Plate for a robot's connectors, behind its front cover; it stays on the frame when the cover comes off. Datum: centre line, base underside; (across, up), mm.

- Cover: window 94 wide, up to 355; inside curves back beyond ±48 (R75.5). M3 screws at (0, 359), (±41, 359), (±51.5, 146/235/324), (−51.5, 57); two pass on into a manifold at (51.5, 32/70).
- Frame: base 12 thick, under the plate; M3 threads at (51.5, 42/60), (−51.5, 180/345).
- Circuit board 79 x 198, centred at 178.5, enters from the front on a 90-wide plate, with M3 screws at (±41, 75.5/284). The plate must be easy to prise off.
- Power socket: 28.2 hole at (−18.5, 43), M3 on a 27 square.
- Air bosses, 14 across, at (27.5, 31/54).
- Switches, 36 square, at (±22, 320).
- Guard: flush M3 screws at (15/29, 359).
- Plugged by hand; 300 a year.

Many small screws hold things to this plate from the front, so I want threads in the plate itself. At 3 mm an M3 thread has six turns; a 1.5 mm sheet would give three. I mill it from 6061, since it also needs sunk holes and shaped edges.

It is 112 mm wide, so a row of screws fits each side of the window, under the cover. That takes it 8 mm past the start of the cover's curve, which has drawn back 0.4 mm there, and the edges are milled to follow it. The four frame screws lie under the cover too, so their heads sink into counterbores 1.8 mm deep. The guard's screws are countersunk for the same reason.

The board's opening is 81 x 200 mm, 1 mm clear all round. A slot 93 mm wide crosses it and shows 1.5 mm beyond each edge of the 90 mm plate, where a tool can lift it.

The model, in FreeCAD:

```python
"""Connector panel."""

import math

import FreeCAD as App
import Part
from FreeCAD import Vector

BODY_W = 250  # outside width of the cover
BODY_R = 77  # front corners
SHEET = 1.5
BASE_T = 12
GAP = 0.5
PANEL_W = 112
PANEL_TOP = 364
PANEL_T = 3
PANEL_OPENING = (81, 200)  # width, height
PANEL_SCREW_X = 51.5
PANEL_SCREW_TOP = 324
PANEL_SCREW_STEP = 89
PANEL_HEAD_SCREW_Y = 359
PANEL_FIXING_Y = ((42, 60), (180, 345))  # on the manifold, on the brackets; the cover hides these screws
PANEL_FIXING_SINK = 1.8
SWITCH_X = 22
SWITCH_Y = 320
SWITCH_CUTOUT = 36
PLATE_SCREW_X = 41
PLATE_SCREW_Y = (75.5, 284)
PILOT_HOLE_X = 35
PILOT_HOLE_Y = (67, 290.5)
PRY_NOTCH_Y = 116
PRY_NOTCH_SIZE = (93, 10)  # over both notches, height
BOARD_Y = 178.5
POWER_AT = (-18.5, 43)
POWER_HOLES = 27
POWER_CUTOUT = 28.2  # for mounting from the front; the plugs of its harness pass through
FITTING_X = 27.5
FITTING_Y = (54, 31)
FITTING_BOSS_D = 14  # reaches through the panel; the fitting's sealing ring seats on it
MANIFOLD_SCREW_Y = (70, 32)
GUARD_SCREW_STEP = 7
CLEARANCE = {2: 2.4, 2.5: 2.9, 3: 3.4, 4: 4.5, 5: 5.5, 6: 6.6}
COUNTERBORE = {3: 6, 4: 8, 5: 10, 6: 11}
BOTH = (-1, 1)


def corners(w, h, centre=(0, 0)):
    return [(centre[0] + i * w / 2, centre[1] + j * h / 2) for i in BOTH for j in BOTH]


def opening(w, h, centre, r=0):
    """Rectangular cutter through the panel, with its upright edges rounded by r."""
    box = Part.makeBox(w, h, PANEL_T, Vector(centre[0] - w / 2, centre[1] - h / 2, -PANEL_T))
    if r:
        box = box.makeFillet(r, [e for e in box.Edges if e.BoundBox.ZLength > PANEL_T / 2])
    return box


def drill(points, d, depth):
    return [Part.makeCylinder(d / 2, depth, Vector(x, y, -depth)) for x, y in points]


def counterbore(points, m, through, depth):
    return drill(points, CLEARANCE[m], through) + drill(points, COUNTERBORE[m], depth)


def countersink(points, m, through):
    depth = 0.62 * m
    return drill(points, CLEARANCE[m], through) + [
        Part.makeCone(m / 2, 1.12 * m, depth, Vector(x, y, -depth)) for x, y in points]


PANEL_HOLES = ([(x, PANEL_HEAD_SCREW_Y) for x in (-PLATE_SCREW_X, 0, PLATE_SCREW_X)]
               + [(side * PANEL_SCREW_X, PANEL_SCREW_TOP - PANEL_SCREW_STEP * k) for side, count in ((-1, 4), (1, 3)) for k in range(count)])
MANIFOLD_FRONT_HOLES = [(PANEL_SCREW_X, y) for y in MANIFOLD_SCREW_Y]
MANIFOLD_FIXINGS, BRACKET_FIXINGS = ([(side * PANEL_SCREW_X, y) for y in heights] for side, heights in zip((1, -1), PANEL_FIXING_Y))
PLATE_HOLES = [(side * PLATE_SCREW_X, y) for side in BOTH for y in PLATE_SCREW_Y]
PILOT_HOLES = [(side * PILOT_HOLE_X, y) for side in BOTH for y in PILOT_HOLE_Y]
POWER_SCREW_HOLES = corners(POWER_HOLES, POWER_HOLES, POWER_AT)
SWITCH_OPENINGS = [(side * SWITCH_X, SWITCH_Y) for side in BOTH]
SWITCH_CORNERS = [corner for at in SWITCH_OPENINGS for corner in corners(SWITCH_CUTOUT - 1, SWITCH_CUTOUT - 1, at)]
FITTING_HOLES = [(FITTING_X, y) for y in FITTING_Y]
GUARD_HOLES = [(SWITCH_X + side * GUARD_SCREW_STEP, PANEL_HEAD_SCREW_Y) for side in BOTH]

# its edges follow the cover
cover_r = BODY_R - SHEET
flat_x = BODY_W / 2 - BODY_R
edge_x = PANEL_W / 2


def on_cover(x):
    """Point of the panel's lower end on the inside of the cover's rounded corner."""
    return Vector(x, BASE_T, math.sqrt(cover_r ** 2 - (abs(x) - flat_x) ** 2) - cover_r)


mid_x = (flat_x + edge_x) / 2
back = Part.makePolygon([
    on_cover(-edge_x),
    Vector(-edge_x, BASE_T, -PANEL_T),
    Vector(edge_x, BASE_T, -PANEL_T),
    on_cover(edge_x),
])
profile = Part.Wire(back.Edges + [
    Part.Arc(on_cover(edge_x), on_cover(mid_x), on_cover(flat_x)).toShape(),
    Part.LineSegment(on_cover(flat_x), on_cover(-flat_x)).toShape(),
    Part.Arc(on_cover(-flat_x), on_cover(-mid_x), on_cover(-edge_x)).toShape(),
])
panel = Part.Face(profile).extrude(Vector(0, PANEL_TOP - BASE_T, 0))

cuts = [opening(SWITCH_CUTOUT, SWITCH_CUTOUT, at) for at in SWITCH_OPENINGS]
cuts.append(opening(*PANEL_OPENING, (0, BOARD_Y), 3))
cuts.append(opening(*PRY_NOTCH_SIZE, (0, PRY_NOTCH_Y), 2))
cuts += drill([POWER_AT], POWER_CUTOUT, PANEL_T)
cuts += drill(PANEL_HOLES + PLATE_HOLES + POWER_SCREW_HOLES, 3, PANEL_T)
cuts += countersink(GUARD_HOLES, 3, PANEL_T)  # under the cover
cuts += drill(MANIFOLD_FRONT_HOLES, CLEARANCE[3], PANEL_T)
cuts += counterbore(MANIFOLD_FIXINGS + BRACKET_FIXINGS, 3, PANEL_T, PANEL_FIXING_SINK)
cuts += drill(PILOT_HOLES + SWITCH_CORNERS, 2.5, PANEL_T)
cuts += drill(FITTING_HOLES, FITTING_BOSS_D + GAP, PANEL_T)

result = panel.cut(cuts).removeSplitter()
Part.show(result)
```
